To set how far a jig's carriage can travel, the user slides this stop along a 12 mm hardened rod and locks it with finger pressure on an M4 wing screw, 20 mm long under its head. The carriage arrives with up to 100 N, and its end face is a rim from 19 to 26 mm across round the rod, with a bearing just inside it that must not be struck; the door's edge lies 36 mm below the rod's axis, and each millimetre of the stop's length along the rod is lost from the travel, so keep it under 15 mm. Jigs need four each, which makes 20,000 a year, and the rod's surface must not be scored.

A screw pressing on the rod would score it, so the stop is a split ring that closes round it. Glass-filled nylon is softer than the hardened rod and cheap to mould in these numbers.

The bore is 12.1 mm. It needs to close only about 0.3 mm round its circumference to grip, and the slit is 2 mm wide, so the ears do not meet first. I estimate a finger-tight hold of at least 230 N, still to be tested.

The ring is 20 mm across, too small to meet much of the carriage's rim. The two ears do that: they reach 22 mm from the axis, across the rim and still clear of the door. The screw crosses them at 15 mm, and a groove 7.4 mm wide keeps its nut from turning.

At 13 mm long it parts in the mould at mid-length, with 0.6 degrees of draft each way. A side pin forms the screw's hole.

CAD program (OpenSCAD, mm):

```openscad
// Stop ring. The rod lies along z; the ears reach to -y, the wing screw's side is -x.

$fn = 96;
eps = 0.01;

RING_DRAFT = 0.6;
M4_CLEAR = 4.5;
NUT_PLAY = 0.4;  // across the flats of each small nut in its pocket
RING_D = 20;
RING_W = 13;
EAR_L = 22;
EAR_T = 5.5;
SLIT = 2;
PINCH_Z = -15;
RING_BORE = 12.1;  // a close bore, so that the ring grips before its ears meet
RING_EDGE = 0.6;
NUT_TRAP = 1.6;
PINCH_NUT_AF = 7;
EAR_Y = 2 * EAR_T + SLIT - RING_D / 2;
EAR_CORNER = 1.5;

flat = -RING_D / 2;
half = RING_W / 2;

// every wall as [setback, z]: drafted both ways from the ring's middle, rounded at its ends
steps = 12;
edge = [
    for (i = [0 : steps])
        let (a = (RING_DRAFT * (steps - i) + 90 * i) / steps)
        [
            (half - RING_EDGE) * tan(RING_DRAFT) + RING_EDGE / cos(RING_DRAFT) - RING_EDGE * cos(a),
            half - RING_EDGE * (1 - sin(a))
        ]
];
wall = concat(
    [for (i = [steps : -1 : 0]) [edge[i][0], -edge[i][1]]],
    [[0, 0]],
    edge
);
setback = edge[steps][0];

// a disc with drafted, rounded walls
module disc(r) {
    rotate_extrude()
        polygon(concat(
            [[0, -half]],
            [for (p = wall) [r - p[0], p[1]]],
            [[0, half]]
        ));
}

// section of a slot that widens towards both ends of the ring
module slot(width) {
    w = width / 2;
    n = len(wall) - 1;
    polygon(concat(
        [[w + setback, -half - eps]],
        [for (p = wall) [w + p[0], p[1]]],
        [[w + setback, half + eps], [-w - setback, half + eps]],
        [for (i = [n : -1 : 0]) [-w - wall[i][0], wall[i][1]]],
        [[-w - setback, -half - eps]]
    ));
}

module ears() {
    difference() {
        hull()
            for (x = [flat + EAR_CORNER, EAR_Y - EAR_CORNER], y = [-1, 1] * (EAR_L - EAR_CORNER))
                translate([x, y, 0])
                    disc(EAR_CORNER);
        translate([-RING_D, 0, -RING_W])
            cube([2 * RING_D, 2 * EAR_L, 2 * RING_W]);
    }
}

module slit() {
    translate([flat + EAR_T + SLIT / 2, 0, 0])
        rotate([90, 0, 0])
            linear_extrude(2 * EAR_L)
                slot(SLIT);
}

module nut_pocket() {
    intersection() {
        translate([EAR_Y, 0, 0])
            rotate([90, 0, 0])
                linear_extrude(2 * EAR_L)
                    slot(2 * NUT_TRAP);
        translate([0, PINCH_Z, 0])
            rotate([90, 0, 90])
                linear_extrude(RING_D)
                    slot(PINCH_NUT_AF + NUT_PLAY);
    }
}

module bore() {
    cylinder(h = 2 * RING_W, d = RING_BORE, center = true);
}

module pinch_hole() {
    translate([EAR_Y, PINCH_Z, 0])
        rotate([0, -90, 0])
            cylinder(
                h = RING_D,
                r1 = M4_CLEAR / 2,
                r2 = M4_CLEAR / 2 + RING_D * tan(RING_DRAFT)
            );
}

difference() {
    union() {
        disc(RING_D / 2);
        ears();
    }
    slit();
    nut_pocket();
    bore();
    pinch_hole();
}
```
